When a fitter tightens our cable gland, a hollow metal screw turns and presses on a rubber seal. We need a loose piece between the two, so that the seal is pushed but not dragged round.

The screw's end face bears from 24.8 to 28.2 mm in diameter. The rubber seal is 30 mm outside. Both work in a bore of 30.4 mm, part of it the core of a thread, and the piece must slide along it without catching. A cable of up to 20 mm passes through the middle.

The thrust is up to 4.7 kN, and the rubber pushes back at up to 13 MPa. Up to 2 mm of length is free for it. Expect oil and salt damp. Quantity: 20,000 a year.

A flat washer does this job: the screw slides on its smooth metal face, while the rubber's higher friction holds the other face still. It is 30 mm outside, so the bore centres it with 0.2 mm all round. The 21 mm hole clears the largest cable by 0.5 mm all round.

The thickness is 1.21 mm, a stock strip. Inside the screw's bearing edge, 1.9 mm of the washer is unsupported. At 13 MPa the bending stress there is 6 x (13 x 1.9²/2)/1.21² = 96 MPa, which cold-rolled brass carries.

C260 brass strip blanks cleanly, and one compound die pierces and blanks the washer in a stroke. The 4.5 mm web is over three times the thickness, ample for the die. It is nickel plated against the damp.

The model, in FreeCAD:

```python
"""Anti-friction ring."""

import FreeCAD as App
import Part
from FreeCAD import Vector

INSERT_D = 30
RING_BORE, RING_T = 21, 1.21  # stock strip

ring = Part.makeCylinder(INSERT_D / 2, RING_T)
ring = ring.cut(Part.makeCylinder(RING_BORE / 2, RING_T))

result = ring
Part.show(result)
```
